Four short posts carry a guard rail round the top of a hospital robot, where papers and small parcels ride. Heights are from the metal roof's top face.
- The roof is 3 mm aluminium with a 6.6 mm hole. An M6 screw comes up from below.
- A formed plastic cover, 3 mm thick, lies on the roof with a 12.5 mm hole round each post. The posts must hold it down without squeezing it.
- The rail is a steel tube of 25.4 mm, its axis at 77 mm, with an 8.2 mm hole in its underside over each post. It stays joined to the posts for good.
- People lean on the rail or pull it sideways with 300 N. Count on one post taking it all.
- Wiped daily with disinfectant.
- 200 a year.

Everything is round and on one axis, so this is a lathe part. The tube is steel and the joint permanent, so S235 bar is right: it welds, and is powder-coated with the rail.

The 19.05 mm body ends at 64.3 mm, where it touches the tube. Its top edge is bevelled by 3 mm. An 8 mm spigot, 5 mm high, drops into the tube's hole and places the post for welding.

The foot is 12.2 mm across and stands on the metal roof itself. The body's shoulder starts at 3.45 mm, so 0.45 mm stays free above the plastic. The cover can't lift off, and the screw's clamping force passes it by.

The foot is the post's weakest section: 300 N at 77 mm makes 23 N m, about 138 MPa round the M6 hole, against a yield of 225 for S235 bar over 16 mm. The thread is 15 mm deep.

The roof's sheet is too weak to hold the foot by itself. The foot's bevelled edge leaves a contact of 5.6 mm radius, and the same 23 N m would bend the 3 mm sheet there to 0.95 x 23 100 / (5.6 x 3²), about 435 MPa; its alloy, 5052-H32, yields at about 190. The bare roof would buckle round the post and the rail would stay bent over. So the roof's designer is asked for one plate of the same alloy on its underside, 300 x 310 x 6 mm and about 1.5 kg, with a 6.6 mm hole for each post's screw. All four screws hold it, and it reaches 20 mm past them. That plate alone brings the stress down to 0.95 x 23 100 / (5.6 x 6²), about 109 MPa.

The screws are M6 x 20: 9 mm lies in roof and plate, and 11 mm in the post's thread. The posts are never fitted without the plate: the roof would be too weak, and 17 mm of screw would jam in 15 mm of thread before it clamps.

The part in OpenSCAD (millimetres):

```openscad
// Loop post. Its foot stands on the roof, and its shoulder holds the plastic top down without crushing it.

$fn = 96;
eps = 0.01;

WALL = 3;
CABINET_TOP = 1134;
TOP_HOLE = 12.5;
LOOP_Z = 1211;
LOOP_D = 25.4;

// A blind hole down from the origin: diameter to depth, then the drill's core to its point.
module blind(diameter, depth, core, drilled) {
    rotate_extrude()
        polygon([
            [0, eps],
            [diameter / 2, eps],
            [diameter / 2, -depth],
            [core / 2, -depth],
            [core / 2, -drilled],
            [0, -drilled - core / 2 / tan(59)]
        ]);
}

LOOP_SPIGOT = 8;
LOOP_POST_H = LOOP_Z - LOOP_D / 2 - CABINET_TOP;
LOOP_POST_D = 19.05;
LOOP_THREAD = [6, 15, 5, 20];

r = LOOP_POST_D / 2;
spigot = LOOP_SPIGOT / 2;
foot = TOP_HOLE / 2 - 0.15;
shoulder = WALL + 0.45;

module post() {
    difference() {
        rotate_extrude()
            polygon([
                [0, 0],
                [foot - 0.5, 0],
                [foot, 0.5],
                [foot, shoulder],
                [r, shoulder],
                [r, LOOP_POST_H - 3],
                [r - 3, LOOP_POST_H],
                [spigot, LOOP_POST_H],
                [spigot, LOOP_POST_H + 4.5],
                [spigot - 0.5, LOOP_POST_H + 5],
                [0, LOOP_POST_H + 5]
            ]);
        rotate([180, 0, 0])
            blind(LOOP_THREAD[0], LOOP_THREAD[1], LOOP_THREAD[2], LOOP_THREAD[3]);
    }
}

post();
```
